- Foot of the strut that carries a survey boat's thruster under water.
- Datum: strut axis on the thruster's flat top pad, x forward. The pad runs from x = -48 to 17 and is 54 wide.
- The pad has M5 threads at x = 9 and -40, y = ±20.
- An aluminium tube, 25 outside and 17 inside, is welded upright on the axis.
- An 8 mm motor cable comes up the axis in a rubber bush with a 12 mm neck. The bush's 16 mm collar stands 0.8 proud of the pad and must be pressed flush.
- Worst load: a 400 N knock from ahead, 212 below the pad's face.
- Permanently wet in use, often salt. 60 a year.

A knock of 400 N at 212 mm is 85 N m. The flange levers on the pad's aft edge, and the two front screws, 57 from it, hold back about 1.5 kN together. Just behind the tube that bends the plate with 1,490 x 35.5 = 53 N m.

At 56 wide and 10 thick this is 57 MPa. Beside a weld 5052 softens to between 65 and 90, so 10 is right; 8 would see 89.

The plate is 69 x 56, a little over the pad all round. The screw holes, 5.5, have their centres 9 from the tube wall or more, which leaves space for a washer and the weld. The 12 mm hole in the centre fits the bush's neck, and the flat metal round it presses the collar down. The outline and the centre hole are cut by laser from flat plate and the screw holes are drilled; 5052 suits both welding and sea water.

CAD program (build123d, mm):

```python
"""Strut flange."""

from build123d import *

CABLE_HOLE = 12
STRUT_FLANGE_T = 10
PAD_W = 54
PAD_FRONT = 17
PAD_BACK = -48
PAD_SCREW_Y = 20
PAD_SCREW_Z = (9, -40)
CLEAR = {3: 3.4, 4: 4.5, 5: 5.5, 6: 6.6, 8: 9}
SIDES = (-1, 1)


def plate(length, width, thickness, radius, *holes, middle=(0, 0)):
    """A rounded plate on z = 0; each entry of holes is a diameter and its places."""
    with BuildPart() as blank:
        with BuildSketch():
            with Locations(middle):
                RectangleRounded(length, width, radius)
            for diameter, places in holes:
                with Locations(*places):
                    Circle(diameter / 2, mode=Mode.SUBTRACT)
        extrude(amount=thickness)
    return blank.part


PAD_SCREWS = [(z, side * PAD_SCREW_Y) for z in PAD_SCREW_Z for side in SIDES]

result = plate(PAD_FRONT - PAD_BACK + 4, PAD_W + 2, STRUT_FLANGE_T, 6, (CLEAR[5], PAD_SCREWS), (CABLE_HOLE, [(0, 0)]), middle=((PAD_FRONT + PAD_BACK) / 2, 0))
```
